Between a screw's fixed bearing and its belt pulley sits a part that sets their distance and passes on the clamping force of the locknut. Belt dust must not reach the bearing's seal.

Distances are from the outer face of the bearing's inner ring.

- Shaft: 8 mm, turning at up to 5,830 rpm.
- Inner ring: 12.5 mm outside. The standing outer ring and seal begin at 12.6 mm, in the same plane.
- A standing retainer plate, 17 mm in bore, reaches from 0 to 4 mm.
- The pulley's end face is at 4.5 mm, and its hub is 26 mm across.
- The screw's thrust of up to 1,074 N passes through in one direction.

We need 300 a year.

Two jobs meet here: a square, hard stop between ring and pulley, and a barrier against dust.

The end at the bearing is 12 mm across, so it touches only the turning ring. One millimetre out, the part widens to a collar of 16.2 mm. This turns inside the retainer's 17 mm bore with 0.4 mm of gap all round, and flings dust outward before it reaches the seal. The 1 mm step keeps the collar off the standing outer ring.

The length of 4.5 mm puts the pulley 0.5 mm clear of the retainer. After its 0.2 mm edge chamfers the contact ring is about 49 mm², so full thrust alone presses it at 1,074 / 49 = 22 MPa. The locknut's clamping force comes on top, and should exceed the thrust so that the faces stay shut. With a clamp of twice the thrust, the ring sees at most 3 × 1,074 / 49 = 66 MPa, well under the 200 MPa or so at which 303 yields.

It is turned from 303 stainless, which cuts cleanly and needs no plating that would upset the faces. Bore and both end faces are finished on the lathe, because a tilted face would bend the screw's end. The bore is 8.1 mm, free on the shaft.

The part in CadQuery (millimetres):

```python
"""Spacer."""

import cadquery as cq

RETAINER_BORE = 17
SPACER_BORE, SPACER_D, SPACER_L, RING_EDGE = 8.1, 12, 4.5, 0.2
FLINGER_D, FLINGER_GAP = RETAINER_BORE - 0.8, 1  # the spacer's collar keeps belt dust from the bearings' seals


def make_ring(bore, outside, width):
    return (
        cq.Workplane("XY")
        .circle(outside / 2)
        .circle(bore / 2)
        .extrude(width)
        .edges("%CIRCLE")
        .chamfer(RING_EDGE)
    )


spacer = make_ring(SPACER_BORE, SPACER_D, SPACER_L)
flinger = make_ring(SPACER_BORE, FLINGER_D, SPACER_L - FLINGER_GAP).translate((0, 0, FLINGER_GAP))

result = spacer.union(flinger)
```
